Between a robot's elbow and its forearm there is an open gap where cables coil round a shaft. Cover it. The part turns with the forearm, ±160° against the elbow.

Distances run along the turning axis from the elbow joint. The elbow ends in a flat face at 104 with a 78 mm opening. The forearm has a round boss, 76 across, from 143 to its body's face at 152; the body is 82 high there. The boss has an M3 thread on each side at 147.5. A 74 mm shaft flange lies between 136 and 143, and the part has to pass over it. Leave the cables a free radius of 40 from the elbow to 125.

The elbow carries a zero mark on top at 101, which needs a partner on this part. There is no load beyond a knock by hand. It is seen, so it should look tidy. 200 a year.

This is a light shell that only covers, in a modest number, so I sinter it from PA12 and paint it. No tool is needed and the curved outline costs nothing extra.

It runs from 105 to 151.5, which leaves 1 mm to the elbow's face and 0.5 to the forearm's body. The outside curves from 89 across at the elbow to 82 at the forearm, to meet the body's height. The wall is about 2.5 over the cables and thicker toward the boss. Inside, the free radius is 41.5 or more over the cables, then narrows to 38.2 to sit on the boss. That is the tightest place and still passes the 74 flange.

Two M3 screws from the sides hold it. Their heads sit in small counterbores with about 2.3 mm of plastic beneath. A 2 mm dot on top at 108 lines up with the elbow's mark at zero.

The model, in OpenSCAD:

```openscad
// Neck sleeve. z runs along the turning axis from the elbow joint, and -y is up.

$fn = 192;

CLEAR_3 = 3.4;
SINK_3 = 6.5;  // counterbore for ISO 4762 heads
MARK_D = 2;  // the dot that lines up with the elbow's mark at zero
MARK_DEPTH = 0.8;
SHELL = 2.5;  // wall of the plastic covers
SLEEVE = [[44.5, 105], [44, 126], [41, 151.5]];  // outside radius, z
FORE_BOSS_D = 76;
FORE_BOSS_Y = 143;
SLEEVE_SCREW = 147.5;  // z
SLEEVE_MARK = 108;  // z

r0 = SLEEVE[0][0];
y0 = SLEEVE[0][1];
r1 = SLEEVE[1][0];
y1 = SLEEVE[1][1];
r2 = SLEEVE[2][0];
y2 = SLEEVE[2][1];

// Centre of the circle through three points
function centre(a, b, c) =
    let (d = 2 * (a[0] * (b[1] - c[1]) + b[0] * (c[1] - a[1]) + c[0] * (a[1] - b[1])))
    [
        ((a * a) * (b[1] - c[1]) + (b * b) * (c[1] - a[1]) + (c * c) * (a[1] - b[1])) / d,
        ((a * a) * (c[0] - b[0]) + (b * b) * (a[0] - c[0]) + (c * c) * (b[0] - a[0])) / d
    ];

// Points between a and c on the arc through b, without its ends
function arc(a, b, c, steps = 32) =
    let (
        m = centre(a, b, c),
        r = norm(a - m),
        from = atan2(a[1] - m[1], a[0] - m[0]),
        to = atan2(c[1] - m[1], c[0] - m[0])
    )
    [for (i = [1 : steps - 1])
        let (t = from + (to - from) * i / steps)
        m + r * [cos(t), sin(t)]];

module profile() {
    polygon(concat(
        [[r0, y0]],
        arc(SLEEVE[0], SLEEVE[1], SLEEVE[2]),
        [
            [r2, y2],
            [FORE_BOSS_D / 2 + 0.2, y2],
            [FORE_BOSS_D / 2 + 0.2, FORE_BOSS_Y - 2],
            [r1 - SHELL, y1],
            [r0 - SHELL, y0]
        ]
    ));
}

// A cylinder along x from a to b, at height z
module rod_x(d, a, b, z) {
    translate([min(a, b), 0, z])
        rotate([0, 90, 0])
            cylinder(d = d, h = abs(b - a));
}

// A drilled index dot in the -y side
module mark(z) {
    translate([0, -r0 - 1, z])
        rotate([-90, 0, 0])
            cylinder(d = MARK_D, h = 1 + MARK_DEPTH);
}

difference() {
    rotate_extrude() profile();
    rod_x(CLEAR_3, -r0, r0, SLEEVE_SCREW);
    for (side = [-1, 1])
        rod_x(SINK_3, side * (r2 - 0.5), side * r0, SLEEVE_SCREW);
    mark(SLEEVE_MARK);
}
```
